- Sits on each end of a stator stack and keeps the coils off the iron while they are wound and in service.
- Datum: the stack's end face and axis.
- Stack: Ø112, bore Ø70, twelve parallel-sided teeth 9.4 mm wide. Slots reach out to radius 50.5 and open to the bore through 3 mm mouths.
- Slot liners stand 3 mm out of the stack.
- Each tooth gets 63 turns of 0.8 mm enamelled wire, laid by a needle that travels through the slot mouths.
- A rotor of Ø68.6 is pushed through the bore afterwards.
- The casting around it leaves Ø105.2 over 18 mm of depth.
- Coil ends reach about 155 °C; resin is applied later.
- 40,000 a year.

At 155 °C next to live wire, I want a plastic that stays stiff: PPS with 40% glass, injection moulded. The slot pattern is symmetrical, so one mould serves both ends.

The base follows the lamination's slots and is 3 mm thick, level with the ends of the liners. On each tooth a saddle rises to 4.2 mm with rounded edges, so the wire bends over plastic and not over a sharp sheet.

A 9 mm fence at the tip of each tooth keeps turns from slipping into the bore. It starts at radius 35.7, 1.4 mm clear of the rotor. An outer rim, 1.3 mm thick and 11.5 high, backs the coils and stays inside Ø105. The fences stop beside the slot mouths, so the needle's path is open. The back is flat, which makes a simple parting face, and the fences, saddles and rim above it are drafted.

The model, in FreeCAD:

```python
"""End insulator."""

import math
import FreeCAD as App
import Part
from FreeCAD import Vector

TEETH, TOOTH_ANGLE, TOOTH_HALF = 12, 15, 4.7
BORE_D = 70
SLOT_MOUTH, SLOT_NECK, SLOT_START, SLOT_FLOOR, SLOT_R = 1.5, 36.3, 37.5, 50.5, 1
INSULATOR_T, SADDLE_T, INSULATOR_H = 3, 4.2, 11.5
INSULATOR_BORE_R, RIM_IN_R, RIM_OUT_R = 35.4, 51.2, 52.5
GUARD_FROM, GUARD_TO, GUARD_H = 35.7, 37.4, 9  # the fence on each tooth that keeps the wire out of the bore

ORIGIN, Z_AXIS = Vector(0, 0, 0), Vector(0, 0, 1)


def lean(length, degrees):
    return length * math.tan(math.radians(degrees))


def mirrored(corners):
    """The corners given, then their mirror images in the x axis."""
    return [*corners, *[(x, -y, *rest) for x, y, *rest in corners[::-1]]]


def corner_frames(corners):
    """For each corner: its point, the directions to its neighbours, their bisector and half the angle between them."""
    points = [Vector(c[0], c[1], 0) for c in corners]
    frames = []
    for i, point in enumerate(points):
        back = (points[i - 1] - point).normalize()
        ahead = (points[(i + 1) % len(points)] - point).normalize()
        frames.append((point, back, ahead, (back + ahead).normalize(), back.getAngle(ahead) / 2))
    return frames


def outline(corners):
    """A face through corners (x, y) or (x, y, radius)."""
    starts, ends, arcs = [], [], []
    for corner, (point, back, ahead, bisector, half) in zip(corners, corner_frames(corners)):
        radius = corner[2] if len(corner) > 2 else 0
        start = point + back * (radius / math.tan(half))
        end = point + ahead * (radius / math.tan(half))
        middle = point + bisector * (radius / math.sin(half) - radius)
        starts.append(start)
        ends.append(end)
        arcs.append(Part.Arc(start, middle, end).toShape() if radius else None)
    edges = []
    for i, arc in enumerate(arcs):
        edges.append(Part.LineSegment(ends[i - 1], starts[i]).toShape())
        if arc:
            edges.append(arc)
    return Part.Face(Part.Wire(edges))


def tapered(corners, z, height, degrees):
    """A prism on a convex polygon at height z, its sides leaning inwards."""
    inset = lean(height, degrees)
    frames = corner_frames(corners)
    bottom = [point + Vector(0, 0, z) for point, *_ in frames]
    top = [point + bisector * (inset / math.sin(half)) + Vector(0, 0, z + height)
           for point, _, _, bisector, half in frames]
    return Part.makeLoft([Part.makePolygon([*p, p[0]]) for p in (bottom, top)], True, True)


def spun(corners):
    """A body of revolution about z, from corners (radius, z)."""
    points = [Vector(r, 0, z) for r, z in corners]
    return Part.Face(Part.makePolygon([*points, points[0]])).revolve(ORIGIN, Z_AXIS, 360)


def around(shape, start=0):
    """Copies of the shape about z, one for each tooth."""
    return [shape.rotated(ORIGIN, Z_AXIS, start + i * 360 / TEETH) for i in range(TEETH)]


def slot_half(radius):
    """Half the width of a slot at that distance from the axis, between its parallel-sided teeth."""
    return lean(radius, 180 / TEETH) - TOOTH_HALF / math.cos(math.pi / TEETH)


def slot_corners():
    return mirrored([(BORE_D / 2 - 3, SLOT_MOUTH, 0.5), (SLOT_NECK, SLOT_MOUTH, 0.3), (SLOT_START, slot_half(SLOT_START), 0.3),
                     (SLOT_FLOOR, slot_half(SLOT_FLOOR), SLOT_R)])


def make_end_insulator():
    guard = tapered(mirrored([(GUARD_FROM, TOOTH_HALF + 1.6), (GUARD_FROM + 0.7, TOOTH_HALF + 1.4), (GUARD_TO, TOOTH_HALF - 0.1)]),
                    INSULATOR_T, GUARD_H - INSULATOR_T, 1)
    saddle = outline([(-TOOTH_HALF, INSULATOR_T), (TOOTH_HALF, INSULATOR_T), (TOOTH_HALF - 0.05, SADDLE_T, 1), (0.05 - TOOTH_HALF, SADDLE_T, 1)])
    # stand the profile up: its x along y, its y along z
    saddle.Placement = App.Placement(Vector(GUARD_TO - 0.5, 0, 0), App.Rotation(Vector(1, 1, 1), 120))
    saddle = saddle.extrude(Vector(RIM_IN_R + 0.3 - GUARD_TO + 0.5, 0, 0))
    tooth = guard.fuse(saddle).removeSplitter()

    rim_less = lean(INSULATOR_H - INSULATOR_T, 1)
    rim = spun([(RIM_IN_R, INSULATOR_T), (RIM_OUT_R, INSULATOR_T), (RIM_OUT_R - rim_less, INSULATOR_H), (RIM_IN_R + rim_less, INSULATOR_H)])

    slot = outline(slot_corners()).extrude(Vector(0, 0, INSULATOR_T))
    insulator = Part.makeCylinder(RIM_OUT_R, INSULATOR_T)
    insulator = insulator.cut(Part.makeCylinder(INSULATOR_BORE_R, INSULATOR_T))
    insulator = insulator.cut(around(slot))
    insulator = insulator.fuse(rim).removeSplitter()
    return insulator.multiFuse(around(tooth, TOOTH_ANGLE)).removeSplitter()


result = make_end_insulator()
Part.show(result)
```
